Each front hub of a small tractor runs on two taper roller bearings. This part sits between their inner rings and sets the play.

- Bearings: 30205, on a 25 mm axle, with the small ends of the inner rings facing each other. Those end faces reach from 25 to 32.3 mm in diameter, but what bears on them may be at most 31 mm wide, to clear the cages.
- Nominal distance between the faces: 24 mm. It varies from hub to hub.
- The hub's bore around it is 44 mm and turns; this part stands still.
- An M20 nut clamps rings and spacer at 150 N m, about 37 kN.
- End play once tightened: 0.03 to 0.08 mm.
- It runs in grease.
- Needed: 300 a year.

The nut can be fully tightened only if something solid fixes the distance between the rings, so this is a plain sleeve in C45. Its outside is 31 mm, the most that the bearings' cages allow. At 32 mm it would still lie within the rings' end faces and well clear of the turning hub, but 1 mm too wide for the cages, which could rub on it. The outer edges are broken by only 0.2 mm to keep the end faces wide. Its 25.5 mm bore slides over the axle.

At 31 mm, that leaves 244 mm² under 37 kN: 152 N/mm². The sleeve then shortens by about 0.017 mm, over half of the smallest play allowed, so the length has to be set with this in mind.

No fixed tolerance would suit every hub, because the bearing seats and rings vary too. Each sleeve is turned and bored on the bar, and its parted end is faced to suit its own hub and bearings, nominally to 24 mm: the distance gauged between the rings without play, plus 0.07 mm. Once tightened, that leaves about 0.05 mm of play, near the middle of the range.

The part in FreeCAD (millimetres):

```python
"""Hub spacer. The axle nut clamps both inner rings on it at 150 N m. It is faced to suit its hub, for an end play of 0.03 to 0.08. z runs along the axle from the middle of the tractor, so the sleeve lies from 398 to 422."""

import FreeCAD as App
import Part
from FreeCAD import Vector

FRONT_HUB_X = 438


def revolved(corners):
    """A solid turned about z from its (radius, z) corners."""
    points = [Vector(r, 0, z) for r, z in corners]
    face = Part.Face(Part.makePolygon(points + points[:1]))
    return face.revolve(Vector(0, 0, 0), Vector(0, 0, 1), 360)


B30205 = (25, 52, 16.25, 15, 13)
HUB_BEARINGS = (FRONT_HUB_X - 55, FRONT_HUB_X - 1)  # the backs of the two inner rings
start, end = HUB_BEARINGS[0] + B30205[3], HUB_BEARINGS[1] - B30205[3]
outside = 31 / 2  # 31 at most, to clear the bearings' cages
inside = (B30205[0] + 0.5) / 2
edge, outer_edge = 0.5, 0.2  # the outer one is small, to keep the end faces wide

result = revolved([
    (inside + edge, start),
    (inside, start + edge),
    (inside, end - edge),
    (inside + edge, end),
    (outside - outer_edge, end),
    (outside, end - outer_edge),
    (outside, start + outer_edge),
    (outside - outer_edge, start),
])
Part.show(result)
```
